When a finger presses its button, this part pricks the paper and becomes the centre of a compass built into a pocket ruler. All heights are from the ruler's underside, in the rest position.

- Guide: a 1.3 mm hole from 3.8 to 4.8 mm, with a 2.5 mm pocket below it down to 0.3 mm. The part goes in from below, and the guide's lower face must stop it rising.
- Button: a 1.3 mm hole from 9.8 to 13.9 mm, then 1.15 mm (+0.025) up to a flat floor at 15.7 mm. It is pressed on last and must not come off; the spring pulls with 2.7 N.
- A spring of 2.2 mm inside diameter surrounds it above the guide.
- Travel is 2 mm down. The point must be at least 0.5 mm inside at rest and about 1 mm out when pressed.
- It pushes into paper with 5 N, over and over.
- Yearly need: 50,000.

A point that pricks paper repeatedly has to be hard, so it is 420 stainless, hardened. Heading from wire forms the collar and taper without turning.

The shank is 1.2 mm, leaving 0.1 mm of play in the guide. A collar 2.2 mm across and 0.8 mm high stops against the guide's lower face and clears the pocket by 0.15 mm all round.

The tip sits at 0.9 mm, so 2 mm of travel puts it 1.1 mm out. It has a 60° point with a 0.1 mm land, ground after hardening, and a slimmer 25° taper behind it.

The top end is knurled to 1.25 mm (0/−0.045). That passes the 1.3 mm guide on the way in, yet is 0.03 to 0.1 mm tight in the button's 1.15 mm hole. The hold is estimated at 50 N or more, to be tested, against 2.7 N of spring. A 0.15 mm chamfer starts it in the hole.

The model, in FreeCAD:

```python
"""Needle."""

from math import radians, tan
import FreeCAD as App
import Part
from FreeCAD import Vector

KNOB_TOP = 16.5
WEB_Z = 3.8
NEEDLE_D, NEEDLE_GRIP = 1.2, 1.8  # knurled where it is pressed into the head of the knob
NEEDLE_KNURL_D = 1.25  # over the crests: tight in the head of the knob, clear in the guide of the bush
KNOB_CROWN = 0.8
NEEDLE_COLLAR_D, NEEDLE_COLLAR_H, NEEDLE_COLLAR_R = 2.2, 0.8, 0.2
TIP_Z, TIP_D, TIP_ANGLE = 0.9, 0.1, 60  # ground after hardening
TAPER_D, TAPER_ANGLE = 0.6, 25  # the slim taper behind the tip
BREAK = 0.15  # broken edges
NEEDLE_TOP = KNOB_TOP - KNOB_CROWN
TAPER_Z = TIP_Z + (TAPER_D - TIP_D) / 2 / tan(radians(TIP_ANGLE / 2))
SHANK_Z = TAPER_Z + (NEEDLE_D - TAPER_D) / 2 / tan(radians(TAPER_ANGLE / 2))

profile = Part.makePolygon([
    Vector(0, 0, TIP_Z),
    Vector(TIP_D / 2, 0, TIP_Z),
    Vector(TAPER_D / 2, 0, TAPER_Z),
    Vector(NEEDLE_D / 2, 0, SHANK_Z),
    Vector(NEEDLE_D / 2, 0, NEEDLE_TOP - BREAK),
    Vector(NEEDLE_D / 2 - BREAK, 0, NEEDLE_TOP),
    Vector(0, 0, NEEDLE_TOP),
    Vector(0, 0, TIP_Z),
])
needle = Part.Face(profile).revolve(Vector(0, 0, 0), Vector(0, 0, 1), 360)

collar = Part.makeCylinder(NEEDLE_COLLAR_D / 2, NEEDLE_COLLAR_H, Vector(0, 0, WEB_Z - NEEDLE_COLLAR_H))
rims = [e for e in collar.Edges if isinstance(e.Curve, Part.Circle)]
collar = collar.makeFillet(NEEDLE_COLLAR_R, rims)

knurl = Part.makeCylinder(NEEDLE_KNURL_D / 2, NEEDLE_GRIP - BREAK, Vector(0, 0, NEEDLE_TOP - NEEDLE_GRIP))

result = needle.fuse(collar).fuse(knurl)
Part.show(result)
```
